Oil goes into a jack's reservoir through a hole in its side, and this part closes that hole.

1. The reservoir is a painted steel tube, 80 mm outside with a 1.5 mm wall. The hole is 8 mm across and radial.
2. Inside, the next surface is 11.5 mm behind the wall.
3. The user must be able to pull the part out and push it back without tools, many times.
4. It must keep oil in when the jack lies on its side in a vehicle, and rain and dirt out.
5. There is no oil pressure. The air inside can fall to about half an atmosphere as the jack rises, and must not draw the part in.
6. Medium: mineral oil.
7. Yearly need: 100,000.

A rubber plug seals and fastens in one piece, with no thread in a 1.5 mm wall. Nitrile rubber withstands mineral oil.

The neck is 9 mm across, so the 8 mm hole squeezes it all round. It is 1.8 mm long, a little more than the wall, because the tube's curve takes up some length. Behind it a 10 mm bead snaps past the wall and holds the plug in. From there the tip tapers to 6.6 mm, which finds the hole easily. The plug reaches 6 mm in from the outer face, well short of the surface behind.

The 13 mm head is 3 mm thick. It gives the fingers an edge and cannot be drawn through the hole. Compression moulding with the parting under the head works, since the soft bead strips out of the mould.

CAD program (OpenSCAD, mm):

```openscad
// Filler plug. Origin under the head; the bead snaps behind the shell's wall.

$fn = 96;

SHELL_T = 1.5;
FILLER_D = 8;

neck = FILLER_D / 2 + 0.5;
wall = SHELL_T + 0.3;
head_r = 6.5;
head_h = 3;
fillet_r = 2;

// A solid of revolution about z, from (radius, height) corners.
module turned(profile) {
    rotate_extrude() polygon(profile);
}

head_edge = [
    for (a = [90 : -360 / $fn : 0])
        [head_r - fillet_r + fillet_r * cos(a), head_h - fillet_r + fillet_r * sin(a)]
];

turned(concat(
    [[0, head_h]],
    head_edge,
    [
        [head_r, 0],
        [neck, 0],
        [neck, -wall],
        [neck + 0.5, -wall - 0.3],
        [neck + 0.5, -wall - 1],
        [neck - 1.2, -6],
        [0, -6]
    ]
));
```
